- Carries the pivot of a guiding link well clear of the thigh tube it belongs to, in a leg exerciser.
- Datum: the outer surface of that tube, a 20 mm steel tube with a 9 mm hole through a 1.8 mm wall.
- The link turns on a bought shoulder screw: shoulder 8, thread M6, 8 long. The shoulder must seat 30 mm above the datum, square to the tube's axis.
- The middle of the link runs 2.5 mm above that seat.
- Load: up to 260 N from the link, across the stud, in either direction.
- Slow swinging motion; wiped with disinfectant.
- Make 3,000 a year.

A round post with a thread in its end is a turning job, and mild steel bar can be welded to the tube and powder coated with it.

The post stands 30 mm high. Below it a spigot of 8.9 mm drops 1.2 mm into the tube's hole, which sets its position for welding and stays within the 1.8 mm wall.

The link pulls 32.5 mm above the tube: 260 x 32.5 = 8.5 N m at the base. A solid 12 mm bar has a modulus of 170 mm³, so that is 50 MPa, low enough for a welded foot. The foot is flat and the tube is round, though, so it touches only along the tube's crown, and at its sides a gap of 10 - √(10² - 6²) = 2 mm stays open. The weld must run all round and fill that gap, or the foot is weaker than the bar.

The M6 thread is blind and 10 mm deep for the screw's 8 mm. The drill stops about 15 mm below the top, so the base stays solid where the bending is greatest. The 12 mm top gives the 8 mm shoulder a flat seat round the thread.

CAD program (FreeCAD, mm):

```python
"""Link stud."""

import FreeCAD as App
import Part
from FreeCAD import Vector

PITCH = {3: 0.5, 4: 0.7, 5: 0.8, 6: 1}
FRAME_Y = 118
TUBE_D = 20
LOWER_Y = 96
BOSS_D, BOSS_H, BOSS_SPIGOT_D, BOSS_SPIGOT_L = 12, 8, 9, 1.2
LINK_Y = FRAME_Y + TUBE_D / 2 + BOSS_H
STUD_H = LINK_Y - LOWER_Y - TUBE_D / 2


def tapped(d, depth):
    """The room of a blind thread, from z = 0 down: the thread, the drill's run beyond it and its point."""
    core, floor = (d - PITCH[d]) / 2, depth + 3 * PITCH[d]
    return turned([(0, 0), (0, -floor - 0.6 * core), (core, -floor), (core, -depth), (d / 2, -depth), (d / 2, 0)])


def turned(profile):
    """A round piece from its half section, as (radius, z) corners."""
    points = [Vector(r, 0, z) for r, z in profile]
    face = Part.Face(Part.makePolygon(points + points[:1]))
    return face.revolve(Vector(0, 0, 0), Vector(0, 0, 1), 360)


def boss_profile(height, d=BOSS_D, spigot_d=BOSS_SPIGOT_D):
    """Outside of a boss that stands on a tube at z = 0, from its spigot up."""
    r, spigot = d / 2, spigot_d / 2 - 0.05
    return [(spigot, -BOSS_SPIGOT_L), (spigot, 0), (r, 0), (r, height - 0.3), (r - 0.3, height)]


STUD_THREAD = 10

stud = turned([(0, -BOSS_SPIGOT_L), *boss_profile(STUD_H), (0, STUD_H)])
stud = stud.cut(tapped(6, STUD_THREAD).translated(Vector(0, 0, STUD_H)))

result = stud
Part.show(result)
```
